A robot's head hangs from a top plate. Two of these parts stand on edge, side by side, and join that plate to the carrier plate 130 mm below.

Datum: the middle of the part's length, at the carrier's top.
- Both plates have holes for M6 screws at 90 and 205 mm to each side, and reamed 5.05 mm holes at 150 mm. These set the shoulders' places, so their mates must be true to 0.05 mm.
- Sheet covers close the head's two ends. They lean inward, their inner faces 258 mm from the middle at the bottom and 236 mm at the top. Each has an M3 screw 25 mm up.
- Drive cables of 11 mm pass through sideways, 42 mm to each side of the middle and 65 mm up, in bushes for 26 mm holes.
- Load: 220 N of weight, and ±1.5 kN as the robot brakes.

100 a year.

This is a plate loaded along its own plane, so thickness is set by the screws in its edges. At 10 mm an M6 thread keeps 2 mm of metal on each side. Four screws an edge share 1.72 kN, about 0.43 kN each.

The outline is a trapezoid, 516 mm long at the bottom and 473 at the top. Its sloping ends follow the covers and so support them, with an M3 thread in each.

The M6 threads are 18 mm deep. Beside them, two reamed holes in each long edge grip 5 mm dowels, which slip into the plates' 5.05 mm holes. The dowels fix the position and the screws only clamp.

Two 26 mm holes take the cable bushes.

I mill it all round from 6061 plate, because the height and squareness of the edges pass straight into the head's geometry. The edge holes follow in a jig, then black anodising.

The model, in CadQuery:

```python
"""Hanger. x runs through its thickness and y along it, both from the middle; z is the height above the floor, so the carrier's top lies at z = 1540."""

import math
import cadquery as cq

BOOM_Z = 1690
MOUNT_T = 20
HANGER_T = 10
HANGER_YS = (-205, -90, 90, 205)
HANGER_PORT_Y = 42
HANGER_PORT_D = 26
CARRIER_Z = 1525
CARRIER_T = 15
HANGER_Z0, HANGER_Z1 = CARRIER_Z + CARRIER_T, BOOM_Z - MOUNT_T
HANGER_PORT_Z = (HANGER_Z0 + HANGER_Z1) / 2
HANGER_DOWEL_YS = (-150, 150)
NOSE_T = 1.5
NOSE_TOP_Y = 238
NOSE_KNEE_Y = 273
NOSE_KNEE_Z = 1461
NOSE_SCREW_Z = 1565
PITCH = {3: 0.5, 4: 0.7, 5: 0.8, 6: 1.0, 8: 1.25, 10: 1.5, 12: 1.75}
DOWEL_TIGHT = 0.02  # the reamer's undersize for a pressed m6 dowel
REAM_LEAD_IN = 0.3
X = cq.Vector(1, 0, 0)
Z = cq.Vector(0, 0, 1)


def sin(angle):
    return math.sin(math.radians(angle))


def cos(angle):
    return math.cos(math.radians(angle))


def tan(angle):
    return math.tan(math.radians(angle))


def bore(at, along, line, core, deep):
    """A round cutter from its half section (radius, depth), with the drill's core and point at its end."""
    along = cq.Vector(along)
    points = [(0, -1), *line, (core, line[-1][1]), (core, deep), (0, deep + 0.6 * core)]
    return (
        cq.Workplane(cq.Plane(origin=at, xDir=X, normal=X.cross(along)))
        .polyline(points)
        .close()
        .revolve(360, (0, 0, 0), (0, 1, 0))
    )


def tapped(at, along, d, depth):
    r = d / 2
    return bore(at, along, [(r, -1), (r, depth)], r - PITCH[d] / 2, depth + 2 * PITCH[d])


def dowel_seat(at, along, d=5, depth=8):
    """A blind hole that grips its dowel."""
    r = (d - DOWEL_TIGHT) / 2
    line = [(r + REAM_LEAD_IN, -1), (r + REAM_LEAD_IN, 0), (r, REAM_LEAD_IN), (r, depth)]
    return bore(at, along, line, r - 0.03, depth + 1)


NOSE_LEAN = math.degrees(math.atan2(NOSE_KNEE_Y - NOSE_TOP_Y, HANGER_Z1 - NOSE_KNEE_Z))
NOSE = cq.Plane(
    origin=(0, -NOSE_KNEE_Y, NOSE_KNEE_Z), xDir=X, normal=(0, -cos(NOSE_LEAN), sin(NOSE_LEAN))
)  # the outer face of the front sheet cover; its y runs up from the cover's bend, 79 below this part


def on_nose(x, z, out=0):
    return NOSE.toWorldCoords((x, (z - NOSE_KNEE_Z) / cos(NOSE_LEAN), out))


def hanger_bores():
    ends = ((HANGER_Z0, Z), (HANGER_Z1, -Z))
    bores = [tapped((0, y, z), way, 6, 18) for y in HANGER_YS for z, way in ends]
    bores += [dowel_seat((0, y, z), way) for y in HANGER_DOWEL_YS for z, way in ends]
    at, way = on_nose(0, NOSE_SCREW_Z, -NOSE_T), -NOSE.zDir
    return bores + [tapped((0, s * at.y, at.z), (0, s * way.y, way.z), 3, 8) for s in (-1, 1)]


low, high = (
    NOSE_KNEE_Y - (z - NOSE_KNEE_Z) * tan(NOSE_LEAN) - NOSE_T / cos(NOSE_LEAN)
    for z in (HANGER_Z0, HANGER_Z1)
)
hanger = (
    cq.Workplane("YZ")
    .polyline([(-low, HANGER_Z0), (low, HANGER_Z0), (high, HANGER_Z1), (-high, HANGER_Z1)])
    .close()
    .pushPoints([(s * HANGER_PORT_Y, HANGER_PORT_Z) for s in (-1, 1)])
    .circle(HANGER_PORT_D / 2)
    .extrude(HANGER_T / 2, both=True)
)
for cutter in hanger_bores():
    hanger = hanger.cut(cutter)

result = hanger
```
